- Holds the switch that stops a band saw when the cut is through, and lets the fitter set the moment at which it trips.
- Datum: the first of two M6 threads in the arm's flat end face; y runs toward the bow's pivot arm, z up. The second thread is at y 32.
- The switch has two M4 screws at y 2, z -34 and -54, which stand 5 mm out of its back. Its body covers y from -10 to 44 and z from -59 to -29. Its own holes give no adjustment.
- Its plunger points along y and is pressed by a 30 degree ramp on the pivot arm, 80 mm below the hinge. One degree of the bow moves it 80 x 0.01745 x tan 30 = 0.8 mm.
- Setting range: at least 2 degrees of the bow either way.
- The pivot arm sweeps past at y 56.
- Load: the plunger's spring. Coolant and chips.
- 1,200 a year.

Because the switch cannot shift on its own screws, the plate shifts on the arm and takes the switch along.

- **Slots:** two slots, 6.6 mm wide, let it slide 2 mm either way along the plunger. At 0.8 mm a degree that is 2.5 degrees of the bow. They lie in one line along y, so the plate slides straight and the switch keeps its height on the ramp.
- **Thickness:** 6 mm gives the M4 screws seven turns of thread in the 5 mm that they reach, and they end before the arm's face. They would otherwise hinder the sliding.
- **Outline:** 56 x 71 mm backs the whole switch. With the plate pushed fully over, its edge still stays 10 mm from the pivot arm.

Flat S235 is laser cut with its slots, so only the two M4 holes remain to be drilled and tapped, in a jig. Zinc plating protects it from coolant and adds little thickness in the threads.

The part in build123d (millimetres):

```python
"""Limit plate. It is slid toward the pivot arm until the switch clicks with the teeth 2 below the bed.

Drawn in the saw's coordinates: the brief's datum, the first M6 thread in the arm's end face, lies at (353, 161, 644).
"""

from math import atan2, cos, degrees, dist, pi, radians, sin
from build123d import *

ARM_END = 353
LIMIT_Y = 163
LIMIT_Z = 600
LIMIT_SCREWS = [(LIMIT_Y, LIMIT_Z + k * 10) for k in (-1, 1)]
LIMIT_X = ARM_END + 6
LIMIT_PLATE_SCREWS = [(161, 644), (193, 644)]
LIMIT_SETTING = 2
X = (1, 0, 0)
Y = (0, 1, 0)
Z = (0, 0, 1)
CUT = Mode.SUBTRACT
HERE = Location()


def point(frame, *p):
    return list((frame * Pos(*p)).position)


def way(frame, v):
    return list(Vector(point(frame, *v)) - frame.position)


def polar(r, angle, centre=(0, 0)):
    return centre[0] + r * cos(radians(angle)), centre[1] + r * sin(radians(angle))


def several(items):
    return items if isinstance(items, list) else [items]


def across(axis, at):
    return {X: Plane.YZ.offset(at), Y: Plane.XZ.offset(-at), Z: Plane.XY.offset(at)}[axis].location


def rounded(a, b, c):
    """Start, middle and end of the arc at corner b of the path a, b, c; a sharp corner gives one point."""
    turn = shifted(a, b, c, 0)[1]
    if not any(b[2:]) or abs(turn) < 1e-6:
        return [b[:2]]
    radius = b[2] if turn > 0 else -b[2]
    centre, heading = shifted(a, b, c, radius)[0], atan2(b[1] - a[1], b[0] - a[0])
    return [polar(radius, degrees(heading + turn * k / 2) - 90, centre) for k in range(3)]


def outline(corners):
    """A sketch through corners (a, b) or (a, b, radius)."""
    bends = [rounded(*three) for three in zip(corners[-1:] + corners, corners, corners[1:] + corners)]
    with BuildSketch() as sketch:
        with BuildLine():
            arcs = [ThreePointArc(*bend, mode=Mode.PRIVATE) for bend in bends if len(bend) > 1]
            lines = [Line(a[-1], b[0], mode=Mode.PRIVATE) for a, b in zip(bends, bends[1:] + bends) if dist(a[-1], b[0]) > 1e-6]
        make_face([edge for curve in lines + arcs for edge in curve.edges()])
    return sketch.sketch


def oblong(a0, a1, b0, b1, radius=0):
    return [(a0, b0, radius), (a1, b0, radius), (a1, b1, radius), (a0, b1, radius)]


def shifted(a, b, c, by):
    """Corner b of the path a, b, c, moved so that both legs lie further left."""
    first, second = atan2(b[1] - a[1], b[0] - a[0]), atan2(c[1] - b[1], c[0] - b[0])
    first, second = (second if a == b else first), (first if b == c else second)
    turn = (second - first + pi) % (2 * pi) - pi
    return polar(by / cos(turn / 2), degrees(first + turn / 2) + 90, b), turn


def prism(axis, corners, lo, hi, mode=Mode.ADD, at=HERE):
    extrude(at * across(axis, lo) * outline(corners), hi - lo, dir=way(at, axis), mode=mode)


def boss(axis, centres, d, lo, hi, mode=Mode.ADD, at=HERE):
    with Locations(*[at * across(axis, (lo + hi) / 2) * Pos(*c) for c in several(centres)]):
        Cylinder(d / 2, hi - lo, mode=mode)


def hole(axis, centres, d, lo, hi, at=HERE):
    boss(axis, centres, d, lo, hi, CUT, at)


def slot(axis, a0, a1, b, d, lo, hi):
    with BuildSketch() as sketch:
        SlotCenterToCenter(a1 - a0, d)
    extrude(across(axis, lo) * Pos((a0 + a1) / 2, b) * sketch.sketch, hi - lo, dir=axis, mode=CUT)


def limit_plate_blank():
    with BuildPart() as part:
        prism(X, oblong(LIMIT_Y - 14, LIMIT_Y + 42, LIMIT_Z - 17, LIMIT_PLATE_SCREWS[0][1] + 10, 3), ARM_END, LIMIT_X)
        for y, z in LIMIT_PLATE_SCREWS:
            slot(X, y - LIMIT_SETTING, y + LIMIT_SETTING, z, 6.6, ARM_END, LIMIT_X)
    return part.part


with BuildPart() as part:
    add(limit_plate_blank())
    hole(X, LIMIT_SCREWS, 4, ARM_END, LIMIT_X)

result = part.part
```
